The front of a mower's sheet steel hood is held down on each side by one M6 screw, which the mechanic must reach from above with only the front lid open; 300 machines a year have two such points each. Taking the screw's seat as datum, the hood's side wall is 1.2 mm thick with its inner face 20 mm outboard, it starts 22.5 mm below the seat and rises over 100 mm above it, and the hood's front edge lies 15 mm behind the screw. Allow 100 N in any direction from shaking and from branches, and some spread in where the welded hood ends up.

The screw lies ahead of the hood's edge and the wall to be held lies behind it, so the tab is an angle. Its foot points forward, out from under the hood, where a key reaches the screw. Its upright stands 22.5 mm behind the screw, across the hood's side, and is welded to it by its edge over 33 mm.

It is cut by laser from 3 mm DC01, which welds well to the hood's sheet, and folded once. The upright is 40 mm wide and symmetrical about the screw, so one piece serves left and right. The foot is 30 mm wide.

A lengthwise push is the worst, as it bends the fold. With 100 N at the weld's middle, 28.5 mm up, a section of 30 × 3 mm sees 63 MPa. The 7 mm hole gives the M6 screw half a millimetre each way for the hood's tolerance.

CAD program (OpenSCAD, mm):

```openscad
/* Hood tab. Stands across the hood's side, to which its edge is welded; its foot is screwed to a 25 mm tube that runs across the frame.
x is measured from the screw's axis and z up from its seat; y is the machine's, toward the rear, and the screw stands at y = -177.5. */

$fn = 96;
eps = 0.01;

CLEAR_M6 = 6.6;  // hole for a screw
FRAME_X = 271;
CROSS = 25;
CROSS_Y = -177.5;
// reached with the lid open
HOOD_SCREW_X = 251;
HOOD_TAB_Y = -155;
HOOD_TAB_H = 45;
STRAP_T = 3;

leg = FRAME_X - HOOD_SCREW_X;
foot = 15;
toe = CROSS_Y - CROSS / 2 + 1;
toe_r = 5;
bend_r = STRAP_T;  // inside

function arc(centre, r, from, to, steps = 24) =
    [for (i = [0:steps]) let (a = from + (to - from) * i / steps)
        centre + r * [cos(a), sin(a)]];

// The folded strap seen from the side, as (y, z).
module fold() {
    outer = bend_r + STRAP_T;
    centre = [HOOD_TAB_Y - outer, outer];
    polygon(concat(
        [[toe, 0]],
        arc(centre, outer, -90, 0),
        [[HOOD_TAB_Y, HOOD_TAB_H + eps], [HOOD_TAB_Y - STRAP_T, HOOD_TAB_H + eps]],
        arc(centre, bend_r, 0, -90),
        [[toe, STRAP_T]]
    ));
}

// The tab seen from the rear, as (x, z).
module upper() {
    polygon([
        [-foot, -eps], [foot, -eps], [foot, 8], [leg, 12],
        [leg, HOOD_TAB_H], [-leg, HOOD_TAB_H], [-leg, 12], [-foot, 8]
    ]);
}

// What rounding takes off the toe's corner at +x.
module toe_corner() {
    difference() {
        translate([foot - toe_r, toe - eps])
            square(toe_r + eps);
        translate([foot - toe_r, toe + toe_r])
            circle(toe_r);
    }
}

difference() {
    intersection() {
        rotate([90, 0, 90])
            linear_extrude(2 * (leg + eps), center = true)
                fold();
        translate([0, HOOD_TAB_Y + eps, 0])
            rotate([90, 0, 0])
                linear_extrude(HOOD_TAB_Y - toe + 2 * eps)
                    upper();
    }

    translate([0, 0, -eps])
        linear_extrude(STRAP_T + 2 * eps) {
            translate([0, CROSS_Y])
                circle(d = CLEAR_M6 + 0.4);
            toe_corner();
            mirror([1, 0])
                toe_corner();
        }
}
```
